Upright of a robot's lift. Datum: centre of its foot; x points to the carriage, z up.

- Stands on a 20 mm steel plate and carries two guide rails on its front, at y = ±103, from z = 15 to 985. Their seats are bars 30 mm wide.
- Load: 1.7 kN m bending toward the carriage, acting 210 to 810 mm above the foot as the carriage rises. Lean at the top: 1.2 mrad at most.
- A drag chain loop, 50 x 176 mm in plan, and a 60 x 40 duct move within its outline, centred on x = -10. The chain's fixed end takes two M5 screws from behind, at y = -75, z = 795 and 815.
- The chain's leads, with plugs, enter from the -y side at z = 870, in a grommet for a 56 mm hole.
- M12 x 1 sensors face forward at y = -68, z = 23 and y = 68, z = 974. Their leads leave through the nearer side, in 20 mm grommets.
- 150 a year, indoors.

Stiffness and the hollow inside decide this piece. Rectangular tube in S235, 250 x 100 x 6 mm, gives a broad front for the rails and 88 x 238 mm inside for chain and duct. The rail seats lie close to the side walls, so the front wall hardly bends under them.

About its weak axis the tube has I ≈ 7.1 × 10⁶ mm⁴. The 1.7 kN m acts over roughly 810 mm with the carriage up, which gives 0.9 mrad of lean. The stress at the foot is about 12 MPa.

It is sawn to 985 mm and drilled in a jig. The 56 mm cable window, cut with a core drill, just fits the flat of the narrow side between the corner radii. The two sensor holes are tapped M12 x 1 straight into the 6 mm wall, so the sensors need no brackets. Two 20 mm side holes let their leads out, and two plain holes at the back take the chain's screws.

CAD program (CadQuery, mm):

```python
"""Mast."""

import cadquery as cq

BASE_H = 155
WAY_D = 20
STROKE = 600
SOLE_T = 20
SOLE_Z = BASE_H + SOLE_T
MAST, MAST_WALL, MAST_FACE, MAST_TOP = (100, 250), 6, -138, 1160
MAST_X = MAST_FACE - MAST[0] / 2
SLIDE_TOP = 552
BUFFER_H = 20
END_SWITCH_Y = 68
TRIP = 3
SWITCH_WAY_Z = (230, 1110)
END_SWITCH_Z = (SOLE_Z + BUFFER_H + TRIP, SLIDE_TOP + STROKE - TRIP)
CHAIN_X = -198
CHAIN_R = 75
CHAIN_FIXED = 1000
CHAIN_SCREW = ("ISO7380", 5, 16)
MAST_WAY_Z, MAST_WAY_D = 1045, 56
CLEAR = {3: 3.4, 4: 4.5, 5: 5.5, 6: 6.6, 8: 9, 10: 11, 12: 13.5}
SIDES = (-1, 1)


def box_tube(w, h, wall, length):
    bore = cq.Workplane("XY").rect(w - 2 * wall, h - 2 * wall).extrude(length).edges("|Z").fillet(wall)
    return cq.Workplane("XY").rect(w, h).extrude(length).edges("|Z").fillet(2 * wall).cut(bore)


MAST_L = MAST_TOP - SOLE_Z
CHAIN_SPOTS = [(-CHAIN_R, CHAIN_FIXED - z - SOLE_Z) for z in (10, 30)]
SWITCH_PLACES = [(END_SWITCH_Y * s, z - SOLE_Z) for s, z in zip(SIDES, END_SWITCH_Z)]
SWITCH_WAY_X = MAST_FACE - 26
DEPTH = MAST_WALL + 1

chain_holes = (
    cq.Workplane("YZ", origin=(-MAST[0] / 2, 0, 0))
    .pushPoints(CHAIN_SPOTS)
    .circle(CLEAR[CHAIN_SCREW[1]] / 2)
    .extrude(DEPTH)
)
switch_holes = (
    cq.Workplane("YZ", origin=(MAST[0] / 2, 0, 0))
    .pushPoints(SWITCH_PLACES)
    .circle(12 / 2)
    .extrude(-DEPTH)
)
mast_window = (
    cq.Workplane("XZ", origin=(0, -MAST[1] / 2, 0))
    .center(CHAIN_X - MAST_X, MAST_WAY_Z - SOLE_Z)
    .circle(MAST_WAY_D / 2)
    .extrude(-DEPTH)
)

result = box_tube(*MAST, MAST_WALL, MAST_L).cut(chain_holes).cut(switch_holes).cut(mast_window)

for s, z in zip(SIDES, SWITCH_WAY_Z):
    switch_way = (
        cq.Workplane("XZ", origin=(0, s * MAST[1] / 2, 0))
        .center(SWITCH_WAY_X - MAST_X, z - SOLE_Z)
        .circle(WAY_D / 2)
        .extrude(s * DEPTH)
    )
    result = result.cut(switch_way)
```
